- Rides on a slider of a lift stage and interrupts three optical sensors in turn: low limit, home, high limit.
- Datum: the slider's end face and its centre. The face is 16 mm high, with two M3 threads 3.5 mm each side of the centre.
- All beams lie 9 mm to one side, across slots 6 mm wide. The sensors' tops are 8.5 mm below the centre, and the slots' floors 14.5 mm.
- A plate clamps each sensor's foot, in line with the slots: its top is 13.5 mm below the centre. The ends of its two M2.5 screws stand 1 mm higher, 4 mm each side of the beams' line.
- When they must trip, the low and home beams are 6.5 mm in front of the face and the high beam 2.5 mm. The high beam is approached with the slider's back leading.
- Room: a second slider comes within 8 mm of the face. Two 10 mm rods run 15 mm each side of the centre.
- No contact, almost no load. 120 a year.

Two edges of one blade can do all three jobs. The edge 6.5 mm from the slider trips low and home, and the edge 2.5 mm from it trips high. So the tip is 4 mm wide, and its place follows from the beams.

I cut it from 1 mm stainless sheet with one bend. The flat leaf lies on the slider under two M3 screws, in 3.4 mm holes. The blade turns out at 90°, with an inner radius of 1 mm, and is centred 9 mm to the side. That leaves 2.5 mm to each wall of a sensor's slot and about 0.5 mm to the nearer rod.

Only the tip hangs below the slider, to 12.5 mm under the centre. It enters the sensors by 4 mm and stays 2 mm off their floors. It passes 1 mm over the plates on their feet, and over 2 mm from the screws at each side. At 6.5 mm reach the blade also clears the second slider by 1.5 mm.

CAD program (build123d, mm):

```python
"""Flag. Lies on z = 0 against the slider, with y upward: the blade stands out and hangs down."""

from build123d import *

CLEAR = {2.5: 2.9, 3: 3.4, 4: 4.5, 5: 5.5, 6: 6.6}  # ISO 273 medium
SLIDER_H = 16
FLAG_T, FLAG_W, FLAG_EDGE, FLAG_TOP, FLAG_SCREW = 1, 19, 8, 6, 3.5
BLADE_FROM, BLADE_L, BLADE_LOW = 2.5, 6.5, -12.5  # from the slider's face, and below its axis
FLAG_BEND = FLAG_W / 2 - 2 * FLAG_T  # where the bend begins; its inner radius is one thickness
FLAG_LOW = -SLIDER_H / 2  # only the blade hangs lower than the slider


def flag_leaf(reach):
    with BuildSketch() as leaf:
        Polygon((-FLAG_EDGE, FLAG_TOP), (-FLAG_EDGE, FLAG_LOW), (reach, FLAG_LOW), (reach, FLAG_TOP), align=None)
        with GridLocations(2 * FLAG_SCREW, 0, 2, 1):
            Circle(CLEAR[3] / 2, mode=Mode.SUBTRACT)
    return leaf.sketch


with BuildPart() as body:
    extrude(flag_leaf(FLAG_BEND), FLAG_T)
    with BuildSketch(Plane.XZ.offset(-FLAG_TOP)):
        with Locations((FLAG_BEND, 2 * FLAG_T)):
            Circle(2 * FLAG_T)
            Circle(FLAG_T, mode=Mode.SUBTRACT)
            Rectangle(2 * FLAG_T, 2 * FLAG_T, align=(Align.MIN, Align.MAX), mode=Mode.INTERSECT)
        with Locations((FLAG_W / 2, BLADE_L)):
            Rectangle(FLAG_T, BLADE_L - 2 * FLAG_T, align=(Align.MAX, Align.MAX))
    extrude(amount=FLAG_TOP - FLAG_LOW)
    with Locations((FLAG_W / 2, FLAG_LOW, BLADE_L)):
        Box(FLAG_T, FLAG_LOW - BLADE_LOW, BLADE_L - BLADE_FROM, align=Align.MAX)

result = body.part
```
